- Holds the foot of a wall-hung boiler at a fixed distance from the wall.
- Datum: the axis of an M5 stud, 20 mm long, which this part carries square to the wall. The stud passes through the boiler's sheet-steel back and is locked there by a nut on each side.
- The back stands 8 mm off the wall. The nut behind it is 4.7 mm thick.
- 52 mm below the stud the back has a 12 mm hole, through which the fitter drives one 6 mm wall screw.
- The boiler's weight presses the foot inward with about 80 N. A 100 N tug outward therefore leaves 20 N of pull on the stud.
- Indoors, hidden, sometimes damp.
- 30,000 a year.

The part links a stud to a wall screw 52 mm below it, so a flat strip is enough. Lying on the wall, it passes the inward push straight into the masonry.

**Thickness.** The 8 mm space holds the 4.7 mm nut and leaves 3.3 mm. I take 2 mm galvanised steel, with 1.3 mm to spare.

**Width.** An outward pull bends the strip at the wall screw. At 24 mm wide, less the 6.6 mm hole, the section modulus is 17.4 × 2² / 6 = 11.6 mm³. The stress is 20 × 52 / 11.6 = 90 MPa, which this soft steel bears.

**Outline.** The strip is 76 mm long, 12 mm past each hole's centre, with 4 mm corners. The stud is clinched into a 5 mm hole, so it can't turn while its nuts are tightened.

The plate is pierced and blanked, with no bends. The zinc coat needs no further finish.

The part in CadQuery (millimetres):

```python
"""Jacking plate."""

import cadquery as cq

T_CLEAT = 2
JACK_PITCH = 52
WALL_HOLE = 6.6

result = (
    cq.Workplane("XY")
    .center(0, -JACK_PITCH / 2)
    .rect(24, JACK_PITCH + 24)
    .extrude(T_CLEAT)
    .edges("|Z")
    .fillet(4)
    .cut(cq.Workplane("XY").circle(5 / 2).extrude(T_CLEAT))
    .cut(cq.Workplane("XY").center(0, -JACK_PITCH).circle(WALL_HOLE / 2).extrude(T_CLEAT))
)
```
